Under a floor robot, a soft lip closes the rear of the suction mouth. A frame must clamp the lip and guide dirt into the mouth. Datum: floor under the body's centre, x forward, z up; mm.
- Robot's underside: z 12. Mouth: x 19 to 36, y ±35.
- Lip: a flange 2 thick against the underside, from x 9 to 16.5, y ±37, with 4.4 holes at x 12.5, y 0 and ±31. Its blade leans forward and reaches down to z 1.2. Its cheeks run forward to x 41 at y ±35.5 to ±37, and close the mouth's ends.
- Screw pilots in the underside, for 2.2 x 8 thread-forming screws: at the lip's three holes and at (26, ±52).
- Squeeze the lip by about a tenth, however hard the screws are driven.
- Side brushes throw dirt in from both sides; catch it out to y ±60. Their bristles pass below z 5.
- Stay above z 6, and do not catch on sills.
- 60,000 a year.

The squeeze must not depend on the screwdriver, so three collars pass through the lip's holes and land on the underside. They are 1.8 mm high against a 2 mm flange: a tenth of squeeze.

The frame is one ABS moulding, 2.2 mm thick, with its lower face at z 8. That leaves 3 mm over the bristles. From the clamping bar, two wings run outward and forward to y ±65 and form a funnel toward the mouth. From y ±37.5 outward they fill the whole height to the underside, so dirt cannot slip over them. Nearer the middle the frame stays thin, because the lip's flange lies over it out to y ±37.

Alone, the wings do not catch the dirt out to y ±60. Whatever lies lower than 8 mm passes under them, and what they stop higher up runs into the cheeks, which shut it out of the mouth. The frame must stay above z 6, so the lip has to close this gap. Its designer is asked to replace the cheeks by two soft skirts, moulded in one with the blade and reaching down to z 1.2 like it, and bonded to the wings along their inner edges out to y ±60. Until the lip has them, this need is missed. Each skirt leans forward where it leaves the blade. From y ±50 outward it must hang straight and be slit every 5 mm, because there the brushes' bristles, lying nearly along its length, sweep backward across it and must fold it back to pass.

The lip is of silicone, which common glues do not hold, so the skirts are bonded with silicone adhesive, over a primer on the ABS. The wings give this bond a face 4 mm high, which narrows to 0.6 mm at the tips. There a running brush, with 16 N mm at 59 mm from its axis, pushes with only 0.3 N, but one that jams in the skirt, with 80 N mm, pushes with 1.4 N, and the bond must hold that.

The skirts also settle where the wings grow to full height. Without the cheeks, wings that did so only from y ±41.5 would leave a gap 1.8 mm high over each, from y ±37 outward. Starting at y ±37.5 shuts it, and stays 0.5 mm clear of the lip's flange.

The wing tips are cut away below, from z 8 up to z 11.5 at the front, to ride over a sill. The 0.5 mm left there is bevelled at 45° down to a last 0.1 mm. All five screws are countersunk ones, 2.2 x 8, in 90° seats 4.4 mm across, so no head stands below the frame.

Plainer forms of both would catch. A cut up to only z 10.2 would leave each tip a blunt face 1.8 mm high, which stops a sill higher than 10.2 mm. Pan heads, 1.8 mm high in seats 0.5 mm deep, would stand 1.3 mm below the frame.

The model, in CadQuery:

```python
"""Nozzle frame."""

import cadquery as cq

SMALL_CLEAR = 2.5
SIDES = (-1, 1)  # right, left
UNDER_Z = 12
MOUTH_Y = 35
NOZZLE_X, NOZZLE_Z, SEAT_D, COLLAR_D, WING_Y = 12.5, 8, 4.4, 4.4, MOUTH_Y + 2.5
NOZZLE_SCREWS, WING_SCREWS = [(NOZZLE_X, y) for y in (-31, 0, 31)], [(26, side * 52) for side in SIDES]


def make_nozzle_frame():
    half = [(NOZZLE_X - 3.7, 39), (33, 65), (39.5, 65), (39.5, 60), (NOZZLE_X + 3.7, 37.6)]
    frame = (
        cq.Workplane("XY", origin=(0, 0, NOZZLE_Z))
        .polyline(half + [(x, -y) for x, y in reversed(half)])
        .close()
        .extrude(UNDER_Z - NOZZLE_Z)
        .edges("|Z")
        .edges(cq.selectors.BoxSelector((30, -70, 0), (45, 70, 20)))
        .fillet(2)
    )

    # only the wings keep the full height
    lip_top = cq.Workplane("XY", origin=(0, 0, NOZZLE_Z + 2.2))
    frame = frame.cut(lip_top.center(25, 0).rect(50, 2 * WING_Y).extrude(UNDER_Z - NOZZLE_Z))

    # the tips ride over a sill
    sill = (
        cq.Workplane("XZ")
        .polyline([(31, NOZZLE_Z), (39.5, NOZZLE_Z), (39.5, UNDER_Z - 0.1), (39.1, UNDER_Z - 0.5)])
        .close()
        .extrude(200, both=True)
    )
    frame = frame.cut(sill)

    # the screws clamp on these, and the lip is squeezed by a tenth
    collars = lip_top.pushPoints(NOZZLE_SCREWS).circle(COLLAR_D / 2).extrude(UNDER_Z - NOZZLE_Z - 2.2)
    frame = frame.union(collars)

    # 90 degree seats: no head stands below the frame
    return (
        frame.faces("<Z")
        .workplane(origin=(0, 0, NOZZLE_Z))
        .pushPoints(NOZZLE_SCREWS + WING_SCREWS)
        .cskHole(SMALL_CLEAR, SEAT_D, 90)
    )


result = make_nozzle_frame()
```
